- Upper half of the turning shell of an outdoor wind alternator; carries blades, one bearing and one magnet ring.
- Datum: axis and middle of the winding, + outward (mm).
- Blade flange at +47.5: spigot 70 × 2, six M10 on a 115 circle from 0°.
- Bearing 85 × 19 from +23.5 to +42.5; the shell hangs on it. Seal 55 × 4, outer face at +49.5.
- Steel magnet ring: 6 thick, bore 110.3, radius 148, back at +22; ten M5 × 20 screws at radius 65, from 18°, through 10.6 of parts.
- Other half: meets at −1.5, with a lip of radius 151.95, 3 high; ten M6 screws at radius 157.5, from 0°.
- The fixed winding inside has radius 148.5; the heads of its clamp screws reach +18.1, out to radius 48.3. The fixed shaft, 45 in diameter, passes through bearing and seal.
- Loads: magnets pull the ring inward with 4,000 N; storm 1,500 N sideways; blades 500 N; braking 330 N·m.
- Diameter at most 370; 600 a year.

The magnet pull bends a wide, thin wall, and the whole shell must stay light. An A356 sand casting puts metal where it works, and 600 a year does not pay for a die.

Ten saw-tooth ribs stand about 9 mm high at the hub and run out at the rim, as the bending does. Between them the wall is about 4.3 mm at its thinnest. The ribs also add cooling surface.

The inside is turned, with bearing seat and rim recess in one chucking so that both halves run true. The bearing's shoulder is on the outer side, so the shell hangs on the bearing.

A 110 mm boss centres the magnet ring, and each M5 thread takes 400 N. Beyond radius 76 mm the floor drops 0.3 mm for elastic adhesive, which lets steel and aluminium grow differently. The M5 and M10 threads pass each other with 2.4 mm of metal between. White paint protects the outside.

The part in build123d (millimetres):

```python
"""Front half."""

from math import radians, tan
from build123d import *

RIM_R, FACE_Z, RIM_EDGE = 165, 26.5, 0.8
SEAM_Z = 1.5  # the seam lies this far below the winding's middle
HUB_R, HUB_Z, HUB_EDGE = 71, 47.5, 1
HUB_FOOT_R, HUB_STEP_Z = 72, 37  # the hub steps out a little where the ribs begin
SPIGOT_R, SPIGOT_Z = 35, 49.5  # centres the blade flange
RIBS, RIB_END_R, RIB_TIP, RIB_FOOT, RIB_FILLET = 10, 150, 0.5, 1, 2  # sawtooth ribs, set like a fan
RIM_SCREW_R = 157.5
DRAFT = 1.5
WALL, ROOM_R, ROOM_CORNER = 4.5, 150, 2  # the wall is thinnest where the ribs run out
REGISTER_R, REGISTER_H, REGISTER_PLAY = 152, 3, 0.1
BOSS_R, BOSS_H = 55, 2.5  # centres the back iron
BED_R, BED_T = 76, 0.3  # outside its seat the iron lies in elastic adhesive, so that it and the wall grow freely
BLADE_HOLES, BLADE_R = 6, 57.5  # M10 on a 115 circle for the blade flange
RIM_TAP = (6, 5, 14, 17)  # thread, core, thread depth, drilled depth
IRON_TAP = (5, 4.2, 13, 16)
BLADE_TAP = (10, 8.5, 16, 21)
M6_CLEAR = 6.6
LEAD_IN = 0.5
BEARING_D = 85
BEARING_W = 19
BEARING_Z = 23.5
BEARING_GRIP = 0.03
RELIEF_D, RELIEF_H = 76, 1
SEAL_D, SEAL_W, SEAL_STOP_D = 55, 4, 49  # springless grease seals, about 0.06 N m each, pressed home on a shoulder
POLES = 20
IRON_SCREWS = POLES // 2
IRON_SCREW_R = 65
SLOPE = tan(radians(DRAFT))
FLOOR_Z = FACE_Z - WALL
POCKET_Z = BEARING_Z + BEARING_W
SEAL_Z = SPIGOT_Z - SEAL_W
POLE_PITCH = 360 / POLES
IRON_HOLES = PolarLocations(IRON_SCREW_R, IRON_SCREWS, POLE_PITCH).locations


def turned(points):
    """Revolves an outline of (radius, z) about the axis."""
    with BuildPart() as body:
        with BuildSketch(Plane.XZ):
            Polygon(*points, align=None)
        revolve(axis=Axis.Z)
    return body.part


def blind_hole(d, core, full, drilled):
    """A drilled or tapped hole with the drill's point, going down from z = 0."""
    point = core / 2 / tan(radians(59))
    thread = [(d / 2, 0), (d / 2, -full), (core / 2, -full)] if d > core else [(core / 2, 0)]
    return turned([(0, 0), *thread, (core / 2, -drilled), (0, -drilled - point)])


def scoop():
    """The hollow between two ribs: a long ramp from one ridge down to the steep flank of the next."""
    steps, top, rim = 4, HUB_STEP_Z + 2 * RIB_FILLET + 2, RIB_END_R + 0.4
    with BuildPart() as body:
        for n in range(steps + 1):
            left = 1 - n / steps
            at_hub = FACE_Z + RIB_FOOT + left * (HUB_STEP_Z - FACE_Z)
            at_rim = FACE_Z + RIB_TIP * (0.2 + 0.7 * left)
            place = Rot(0, 0, (360 / RIBS - 1) * left) * Pos(0, 0, FACE_Z) * Rot(90 + (0 if left else 2 * DRAFT), 0, 0)
            with BuildSketch(Plane(place * Pos(0, -FACE_Z))) as section:
                foot = HUB_FOOT_R + (HUB_STEP_Z - at_hub) * SLOPE
                Polygon((foot, at_hub), (rim, at_rim), (rim, top), (HUB_FOOT_R + (HUB_STEP_Z - top) * SLOPE, top), align=None)
                fillet(section.vertices().sort_by_distance((foot, at_hub, 0))[0], RIB_FILLET + 0.5)
        loft()
        flank = body.faces().filter_by(GeomType.PLANE).sort_by(Axis.Y)[0]
        fillet(flank.edges().sort_by(Axis.Z)[0], RIB_FILLET)
    return body.part


def half_inside():
    """The turned inside as (radius, z): the bores from the seal's mouth inward, and the dish out to the rim."""
    seat, boss_z = (BEARING_D - BEARING_GRIP) / 2, FLOOR_Z - BOSS_H
    bores = [(SEAL_D / 2 + LEAD_IN, SPIGOT_Z), (SEAL_D / 2, SPIGOT_Z - 2 * LEAD_IN), (SEAL_D / 2, SEAL_Z), (SEAL_STOP_D / 2, SEAL_Z),
             (SEAL_STOP_D / 2, POCKET_Z + RELIEF_H), (RELIEF_D / 2, POCKET_Z + RELIEF_H), (RELIEF_D / 2, POCKET_Z), (seat, POCKET_Z),
             (seat, boss_z + 2 * LEAD_IN), (seat + LEAD_IN, boss_z)]
    dish = [(BOSS_R - LEAD_IN, boss_z), (BOSS_R, boss_z + LEAD_IN), (BOSS_R, FLOOR_Z), (BED_R, FLOOR_Z), (BED_R + 1, FLOOR_Z + BED_T),
            (ROOM_R - ROOM_CORNER, FLOOR_Z + BED_T), (ROOM_R, FLOOR_Z + BED_T - ROOM_CORNER)]
    return bores, dish


def half_joint(front):
    """The rim's joint face, outward: the front half has the register's recess, the rear half its lip."""
    edge = 0.3
    if front:
        z, floor = -SEAM_Z, REGISTER_H - SEAM_Z + edge
        register = [(ROOM_R, floor), (REGISTER_R, floor), (REGISTER_R, z + edge), (REGISTER_R + edge, z)]
    else:
        z, tip, lip = SEAM_Z, SEAM_Z - REGISTER_H, REGISTER_R - REGISTER_PLAY / 2
        register = [(ROOM_R, tip), (lip - LEAD_IN, tip), (lip, tip + LEAD_IN), (lip, z)]
    return register + [(RIM_R - edge, z), (RIM_R, z + edge)]


RIM_OUTSIDE = [(RIM_R, FACE_Z - RIM_EDGE), (RIM_R - RIM_EDGE, FACE_Z), (RIB_END_R, FACE_Z)]
RIDGES = [(RIB_END_R, FACE_Z + RIB_TIP), (HUB_R + (HUB_Z - HUB_STEP_Z) * SLOPE, HUB_STEP_Z)]
HUB_OUTSIDE = [(HUB_R + HUB_EDGE * SLOPE, HUB_Z - HUB_EDGE), (HUB_R - HUB_EDGE, HUB_Z), (SPIGOT_R, HUB_Z),
               (SPIGOT_R, SPIGOT_Z - LEAD_IN), (SPIGOT_R - LEAD_IN, SPIGOT_Z)]
SCOOP, BLADE_HOLE, IRON_HOLE, RIM_HOLE = scoop(), blind_hole(*BLADE_TAP), blind_hole(*IRON_TAP), blind_hole(*RIM_TAP)
front = True

bores, dish = half_inside()
with BuildPart() as body:
    with BuildSketch(Plane.XZ):
        Polygon(*bores, *dish, *half_joint(front), *RIM_OUTSIDE, *RIDGES, *HUB_OUTSIDE, align=None)
    revolve(axis=Axis.Z)
    with PolarLocations(0, RIBS):
        add(SCOOP, mode=Mode.SUBTRACT)
    with Locations((0, 0, HUB_Z)), PolarLocations(BLADE_R, BLADE_HOLES):
        add(BLADE_HOLE, mode=Mode.SUBTRACT)
    with Locations((0, 0, FLOOR_Z)), Locations(IRON_HOLES):
        add(IRON_HOLE, rotation=(180, 0, 0), mode=Mode.SUBTRACT)
    with Locations((0, 0, SEAM_Z)), PolarLocations(RIM_SCREW_R, RIBS):
        if front:
            Hole(M6_CLEAR / 2)
        else:
            add(RIM_HOLE, rotation=(180, 0, 0), mode=Mode.SUBTRACT)

result = body.part
```
